A gantry beam runs on two rails 970 mm apart. One end is driven and holds the beam in X; this part joins the other end to its single carriage. Sizes are in mm from the carriage's centre, with Y along the rail.

- Carriage: four M6 threads, 8 deep, at 35 x 35.
- Beam: its flat foot, 136 long in Y, lies 20 above the carriage's top, with clearance holes for M10 screws at X 0, Y ±57.
- A beam 20 K warmer than the frame grows by 0.45 in X. That must hardly load the rails.
- Up to 45 kg rest on it (440 N).
- A second gantry shares the rail. With the buffers pressed in, its motor coil, level with this carriage's top, comes to Y 53, its nearer carriage, just as high, to Y 55, and its saddle to Y 71. Outward in X, 44 are free.
- 600 a year.

The beam must be free to grow by 0.45, yet be held firmly up and down. So a pad of 50 x 50 sits on the carriage, two end bars carry the beam, and four leaves join them.

Each leaf is 1.5 thick in X, 17 high and 35 long between its corner radii. Bent by 0.45 it sees 3 x 69,000 x 1.5 x 0.45/35² = 114 MPa, which 6061-T6 bears. All four push back with 4 x 69,000 x 17 x (1.5/35)³ x 0.45 = 166 N.

The middle lies 3 lower than the bars, so the beam touches only the bars. Their undersides are relieved by 1.5 to pass over the other gantry's coil and carriage, and they end at Y ±70, 1 short of its saddle.

The part is milled, drilled and tapped while it is still stiff. Wire erosion then frees the leaves, because a cutter would push them aside.

Four M6 x 16 screws hold the pad to the carriage, through 6.6 holes at 35 x 35. On a plain pad their heads, 6 high, would stand 3 into the beam, so the holes are counterbored 11 wide and 8 deep from above. That leaves 9 under the heads, and the screws reach 7 into the carriage's threads, which are 8 deep.

Each end bar has an M10 thread right through at X 0, Y ±57 for the beam's screws. It is 18.5 long above the relief, and the screws must end within it, because the other gantry's carriage passes below.

The part in build123d (millimetres):

```python
"""Idle saddle. Its ends are relieved below, and pass over the other gantry's coil and carriage when the buffers are pressed in."""

import math
from build123d import *

SADDLE_T = 20
IDLE_SADDLE, IDLE_PAD, IDLE_RELIEF, LEAF_T, LEAF_X, LEAF_Y = (76, 140), 50, 1.5, 1.5, 33, (6, 47)
RIGHT = (1, 0, 0)
BACK = (0, 1, 0)
UP = (0, 0, 1)
DOWN = (0, 0, -1)
ALONG, CUT = {"X": RIGHT, "Y": BACK, "Z": UP}, Mode.SUBTRACT


def about(centre, size):
    return centre - size / 2, centre + size / 2


def span(size):
    """A size lies about zero; a pair of ends is put in order."""
    return tuple(sorted(size)) if isinstance(size, (tuple, list)) else about(0, size)


def extent(ends):
    return span(ends)[1] - span(ends)[0]


def rectangle(u, v, radius=0):
    (u0, u1), (v0, v1) = span(u), span(v)
    return [(u0, v0, radius), (u1, v0, radius), (u1, v1, radius), (u0, v1, radius)]


def workplane(axis, at):
    """Sketches across X are drawn in y and z, across Y in x and z, across Z in x and y."""
    return {"X": Plane.YZ, "Y": Plane.XZ, "Z": Plane.XY}[axis].offset(-at if axis == "Y" else at)


def outline(points):
    """The sketch through corners (u, v) or (u, v, radius)."""
    corners, arcs = [Vector(*point[:2]) for point in points], []
    for k, (here, point) in enumerate(zip(corners, points)):
        if len(point) > 2 and point[2]:
            back, on = (corners[k - 1] - here).normalized(), (corners[(k + 1) % len(corners)] - here).normalized()
            half = math.radians(back.get_angle(on)) / 2
            leg, rise = point[2] / math.tan(half), point[2] / math.sin(half) - point[2]
            arcs.append([here + back * leg, here + (back + on).normalized() * rise, here + on * leg])
        else:
            arcs.append([here])
    edges = []
    for arc, following in zip(arcs, arcs[1:] + arcs[:1]):
        if len(arc) > 1:
            edges.append(Edge.make_three_point_arc(*arc))
        if (following[0] - arc[-1]).length > 1e-6:
            edges.append(Edge.make_line(arc[-1], following[0]))
    return Face(Wire(edges))


def prism(axis, points, along, mode=Mode.ADD):
    prisms(axis, [points], along, mode)


def prisms(axis, outlines, along, mode=Mode.ADD):
    """A pattern of sketches in one extrusion."""
    extrude([workplane(axis, span(along)[0]) * outline(points) for points in outlines], extent(along), dir=ALONG[axis], mode=mode)


def block(x, y, z, mode=Mode.ADD):
    prism("Z", rectangle(x, y), z, mode)


def screw_holes(piece):
    """Cuts the screw holes listed in HOLES; threads are drawn at their full diameter."""
    for kind in ("counterbore", "clear", "tapped"):
        if tools := [Solid.make_cylinder(d / 2, depth, Plane(mouth, z_dir=way)) for what, d, depth, mouth, way in HOLES[piece] if what == kind]:
            add(tools, mode=CUT)


def flexure_windows():
    edge, pad, (inner, outer), (root, tip) = IDLE_SADDLE[0] / 2 + 4, IDLE_PAD / 2, about(LEAF_X, LEAF_T), LEAF_Y
    half = [(pad, pad, 3), (pad, root, 3), (inner, root, 3), (inner, tip, 3)]
    windows = [half + [(-x, *rest) for x, *rest in reversed(half)], rectangle((outer, edge), LEAF_Y, 3), rectangle((-edge, -outer), LEAF_Y, 3)]
    return [[(side * x, side * y, radius) for x, y, radius in window] for side in (1, -1) for window in windows]


PAD_MOUTHS = [(x, y, SADDLE_T - 3) for x in span(35) for y in span(35)]  # M6 x 16 screws into the carriage
HOLES = {"Idle saddle": [
    *[("counterbore", 11, 8, mouth, DOWN) for mouth in PAD_MOUTHS],
    *[("clear", 6.6, SADDLE_T - 3, mouth, DOWN) for mouth in PAD_MOUTHS],
    *[("tapped", 10, SADDLE_T, (0, y, SADDLE_T), DOWN) for y in span(114)],  # M10 for the beam
]}

with BuildPart() as saddle:
    prism("Z", rectangle(*IDLE_SADDLE, 4), (0, SADDLE_T))
    block(IDLE_SADDLE[0], 2 * LEAF_Y[1], (SADDLE_T - 3, SADDLE_T), CUT)
    prisms("Z", [rectangle(IDLE_SADDLE[0], (side * LEAF_Y[1], side * IDLE_SADDLE[1] / 2)) for side in (1, -1)], (0, IDLE_RELIEF), CUT)
    prisms("Z", flexure_windows(), (0, SADDLE_T), CUT)
    screw_holes("Idle saddle")

result = saddle.part
```
